This floor of a drawout circuit breaker's cradle carries the racking drive. In mm: x from the middle, y rearward from the breaker's face, z up from the shelf.

- Shelf: M10 bolts at x ±132.5, y 105 and 280.
- Side plates, inner faces at x ±167.5: M6 at y 92, 152, 310, z 18; left M10 earth stud at y 130, z 18. Clear the Ø24 bush flanges at y 232, z 32.
- Controls through the front at y 38 (x/z): spindle bush Ø16 0/22, pointer Ø6 −44.5/22, release rod Ø6 97.5/22, crank Ø16 −99.5/19, padlock stem 5x8 30/22. Panel screws M5 −136/27, 136/16.
- Floor (x/y): M5 studs 0/165, 0/256, 80/130, 122/62, −76/62, −76/104; spring post Ø4 142/92; M4 stay screws ±19.5/221, ±19.5/243, flush below.
- Cooling air rises beside a sliding plate, x ±57 behind y 163.
- Short circuit: 14 kN forward.
- 2,000 a year.

One floor has to tie shelf, side plates and racking drive together. I make it from a single 3 mm DC01 sheet, laser cut, bent up on three edges and zinc plated. Plating, unlike paint, keeps the earth joints conducting.

The stay screws set the thickness. Their countersunk heads are (8.96 − 4)/2 = 2.5 mm deep and must not lift the floor off the shelf.

The flanks stand 30 mm high inside the side plates. Six M6 bolts share the 14 kN, so each hole's edge sees 2,333/(6 x 3) = 130 MPa even without friction. A 26 mm notch in each flank clears the racking shaft's bush.

The front wall is 45 mm high. Reliefs of 20 x 7 mm part its bend from those of the flanks, where the sheet would otherwise tear. Two openings of 50 x 90 mm start 63 mm off the middle and let air up beside the sliding plate.

CAD program (build123d, mm):

```python
"""Base."""

import math
from functools import cache
from build123d import *

SIDES = (-1, 1)
ORIGIN = (0, 0)
SIDE_X = 167.5
BASE_T, BASE_FRONT, BASE_REAR, BASE_HALF, BASE_HIGH = 3, 38, 328, 187.5, 45
BASE_BOLTS = [(92, 18), (152, 18), (310, 18)]
EARTH_STUD = (130, 18)
MOUNT_HOLES = [(s * 265 / 2, y) for s in SIDES for y in (105, 105 + 175)]  # for M10
PANEL_Z = 22
CRANK_X, CRANK_Z, POINTER_X, PADLOCK_X, RELEASE_X = -99.5, 19, -44.5, 30, 97.5
PANEL_SCREWS = [(-136, 27), (136, 16)]
CRANK_D = 16
SPINDLE_SEAT = 16
RACK_SHAFT = (232, 32)
STAY_FOOT_X = 19.5
STAY_FOOT_HOLES = [(0, s * 11) for s in SIDES]
STAY_SCREWS = [(s * STAY_FOOT_X, RACK_SHAFT[0] + y) for s in SIDES for _, y in STAY_FOOT_HOLES]
PADLOCK_STEM = 8
PLATE_STUDS = [(0, 165), (0, 256), (80, 130)]
POSITION_PIVOT = (122, 62)
POSITION_SPRING = [(142, 62), (142, 92)]
INTERLOCK_CAM_STUDS = [(-76, 62), (-76, 104)]
BUSH_FLANGE = (24, 2)


def polar(about, radius, angle):
    return about[0] + radius * math.cos(math.radians(angle)), about[1] + radius * math.sin(math.radians(angle))


def bearing(start, end):
    return math.degrees(math.atan2(end[1] - start[1], end[0] - start[0]))


def outline(*corners):
    """A polygon of corners (u, v), or (u, v, radius) where they are rounded."""
    if sum(a[0] * b[1] - b[0] * a[1] for a, b in zip(corners, corners[1:] + corners[:1])) < 0:
        corners = corners[::-1]
    runs = []
    for before, corner, after in zip(corners[-1:] + corners[:-1], corners, corners[1:] + corners[:1]):
        tip, radius = Vector(corner[:2]), corner[2] if len(corner) > 2 else 0
        if radius:
            a, b = (Vector(before[:2]) - tip).normalized(), (Vector(after[:2]) - tip).normalized()
            half = math.acos(a.dot(b)) / 2
            leg = radius / math.tan(half)
            runs.append((tip + a * leg, tip + (a + b).normalized() * (radius / math.sin(half) - radius), tip + b * leg))
        else:
            runs.append((tip,))
    with BuildSketch(mode=Mode.PRIVATE) as sketch:
        with BuildLine():
            for run, following in zip(runs, runs[1:] + runs[:1]):
                if len(run) == 3:
                    ThreePointArc(*run)
                if (following[0] - run[-1]).length > 1e-6:
                    Line(run[-1], following[0])
        make_face()
    return sketch.sketch


def rect(u0, u1, v0, v1, radius=0):
    return outline((u0, v0, radius), (u1, v0, radius), (u1, v1, radius), (u0, v1, radius))


def repeated(shape, places):
    with BuildSketch(mode=Mode.PRIVATE) as sketch:
        with Locations(*places):
            add(shape)
    return sketch.sketch


def rects(width, height, places, radius=0):
    return repeated(rect(-width / 2, width / 2, -height / 2, height / 2, radius), places)


def discs(diameter, places=(ORIGIN,)):
    with BuildSketch(mode=Mode.PRIVATE) as sketch:
        with Locations(*places):
            Circle(diameter / 2)
    return sketch.sketch


def lobes(*circles):
    """The outline drawn tight round circles (centre, radius), listed anticlockwise; a negative radius is a hollow."""
    tangents = []
    for (a, ra), (b, rb) in zip(circles, circles[1:] + circles[:1]):
        tangents.append(bearing(a, b) - math.degrees(math.acos((ra - rb) / math.dist(a, b))))
    with BuildSketch(mode=Mode.PRIVATE) as sketch:
        with BuildLine():
            for i, (centre, radius) in enumerate(circles):
                start, end = tangents[i - 1], tangents[i]
                sweep = (end - start) % 360 - 360 * (radius < 0)
                ThreePointArc(*(polar(centre, radius, start + sweep * k / 2) for k in range(3)))
                Line(polar(centre, radius, end), polar(*circles[(i + 1) % len(circles)], end))
        make_face()
    return sketch.sketch


def slot(start, end, width):
    return lobes((start, width / 2), (end, width / 2))


def folded(thickness, radius, *path):
    """The section of a sheet whose middle follows path, bent with that inner radius."""
    left, right = [], []
    for i, point in enumerate(path):
        into = bearing(path[i - 1], point) if i else bearing(point, path[1])
        out = bearing(point, path[i + 1]) if i + 1 < len(path) else into
        turn = (out - into + 180) % 360 - 180
        reach = thickness / 2 / math.cos(math.radians(turn / 2))
        radii = (radius, radius + thickness) if turn > 0 else (radius + thickness, radius) if turn < 0 else (0, 0)
        left.append((*polar(point, reach, into + turn / 2 + 90), radii[0]))
        right.append((*polar(point, reach, into + turn / 2 - 90), radii[1]))
    return outline(*right, *left[::-1])


def pad(axis, start, end, sketch, draft=0, mode=Mode.ADD):
    """Extrudes the sketch from start to end along the axis; with draft it narrows on the way."""
    plane, sign = {"x": (Plane.YZ, 1), "y": (Plane.XZ, -1), "z": (Plane.XY, 1)}[axis]
    faces = [face if face.normal_at().Z > 0 else -face for face in sketch.faces()]
    prism = extrude(faces, abs(end - start), taper=draft, mode=Mode.PRIVATE)
    if (end - start) * sign < 0:
        prism = prism.mirror(Plane.XY)
    add(prism.moved(plane.offset(start * sign).location), mode=mode)


def pocket(axis, start, end, sketch, draft=0):
    pad(axis, start, end, sketch, draft, Mode.SUBTRACT)


def bore(axis, start, end, diameter, places=(ORIGIN,), draft=0):
    pocket(axis, start, end, discs(diameter, places), draft)


def countersink(mouth, places):
    """Cones of 90 degrees, sunk upward from z = 0."""
    with Locations(*places):
        Cone(mouth / 2, 1, mouth / 2 - 1, align=(Align.CENTER, Align.CENTER, Align.MIN), mode=Mode.SUBTRACT)


SUNK_HEADS = {4: (8.96, 2.5)}
CLINCH_HOLES = {4: 5.4, 5: 6.4}


@cache
def make_base():
    middle, wall = BASE_T / 2, SIDE_X - BASE_T / 2
    with BuildPart() as piece:
        pad("x", -BASE_HALF, BASE_HALF, folded(BASE_T, BASE_T, (BASE_FRONT + middle, BASE_HIGH), (BASE_FRONT + middle, middle), (53, middle)))
        fillet(piece.edges().filter_by(Axis.Y).group_by(Axis.Z)[-1], 4)
        pad("z", 0, BASE_T, rect(-161, 161, 53, 60))
        pocket("z", 0, BASE_T, rects(20, 7, [(s * 167, 56.5) for s in SIDES], 3))  # bend reliefs
        pad("y", 60, BASE_REAR, folded(BASE_T, BASE_T, (-wall, 30), (-wall, middle), (wall, middle), (wall, 30)))
        pocket("x", -SIDE_X, SIDE_X, slot(RACK_SHAFT, (RACK_SHAFT[0], 60), BUSH_FLANGE[0] + 2))
        bore("x", -SIDE_X, SIDE_X, 6.6, BASE_BOLTS)
        bore("x", -SIDE_X, SIDE_X, 10.5, [EARTH_STUD])
        front = ("y", BASE_FRONT, BASE_FRONT + BASE_T)
        pocket(*front, rects(4.5, 29, [(s * 179, 25) for s in SIDES], 1.5))
        pocket(*front, rects(5.6, PADLOCK_STEM + 0.6, [(PADLOCK_X, PANEL_Z)]))
        for diameter, places in ((SPINDLE_SEAT, [(0, PANEL_Z)]), (CRANK_D + 1, [(CRANK_X, CRANK_Z)]), (CLINCH_HOLES[5], PANEL_SCREWS),
                                 (6.3, [(POINTER_X, PANEL_Z), (RELEASE_X, PANEL_Z)])):
            bore(*front, diameter, places)
        for diameter, places in ((11, MOUNT_HOLES), (5, PLATE_STUDS + [POSITION_PIVOT] + INTERLOCK_CAM_STUDS), (4, POSITION_SPRING[1:]), (4.5, STAY_SCREWS)):
            bore("z", 0, BASE_T, diameter, places)
        countersink(SUNK_HEADS[4][0], STAY_SCREWS)
        pocket("z", 0, BASE_T, rects(50, 90, [(s * 88, 255) for s in SIDES], 8))  # air inlets
    return piece.part


result = make_base()
```
